Technicians reach the blowers of our laminar flow cabinet through a hatch in its sloping front wall. The space behind is under suction, so a leak at the hatch would draw in dusty room air that has bypassed the prefilters. Please design the seal.

All positions are from the middle of the hatch. The hatch is a flat steel sheet of 960 x 226 mm with 3 mm corner radii. It covers an opening of 930 x 196 mm. Eight screws, at ±150 and ±450 mm along the hatch and ±105 mm across it, run through steel spacer rings of 8 mm diameter. The rings hold hatch and wall 2 mm apart.

Both sheets are thin and may bow a little between the screws. The seal stays on the hatch when that is taken off, and has to work again after each service. Only room air touches it. One per cabinet, 300 a year.

Only 15 mm of overlap is available between the edge of the opening and the edge of the hatch, and the seal uses all of it: 960 x 226 mm outside, 930 x 196 mm inside. A closed frame has no joints for dust to enter.

The screws fall within that band. Holes of 8 mm fit round the spacers and leave 3 mm of foam towards the opening and 4 mm outside, so the seal is unbroken at every screw.

Foam 3 mm thick is pressed to the spacers' 2 mm, a third. Between the screws, up to 300 mm apart, the sheets can bow open by almost 1 mm before the foam loses contact. As the spacers limit the squeeze, the foam isn't crushed and can be used again after service.

The frame is cut by laser. A cutting die nearly a metre long would be hard to justify for 300 pieces a year.

CAD program (build123d, mm):

```python
"""Hatch gasket."""

from build123d import *

SHEET, BEND = 1.5, 1.5  # casing sheet, inside radius
CORNER = SHEET + BEND
CLEAR = 5.5
SIDES = (-1, 1)
HATCH = (960, 226)
HATCH_OPENING = (930, 196)
HATCH_R = 3
FOAM = 3
HATCH_SPACER = (8, 4.5)
HATCH_SCREWS = [(300 * k - 450, s * 105) for k in range(4) for s in SIDES]


def holes(places, d, plane=Plane.XY, depth=2 * CORNER):
    """Round holes through the sheet that lies at the plane."""
    with Locations(plane), Locations(*places):
        Cylinder(d / 2, depth, mode=Mode.SUBTRACT)


def plate(w, h, t, r=0, opening=None, bores=(), d=CLEAR):
    with BuildPart() as flat:
        with BuildSketch():
            RectangleRounded(w, h, r) if r else Rectangle(w, h)
            if opening:
                Rectangle(*opening, mode=Mode.SUBTRACT)
        extrude(amount=t)
        if bores:
            holes(bores, d, depth=3 * t)
    return flat.part


result = plate(*HATCH, FOAM, HATCH_R, HATCH_OPENING, HATCH_SCREWS, HATCH_SPACER[0])
```
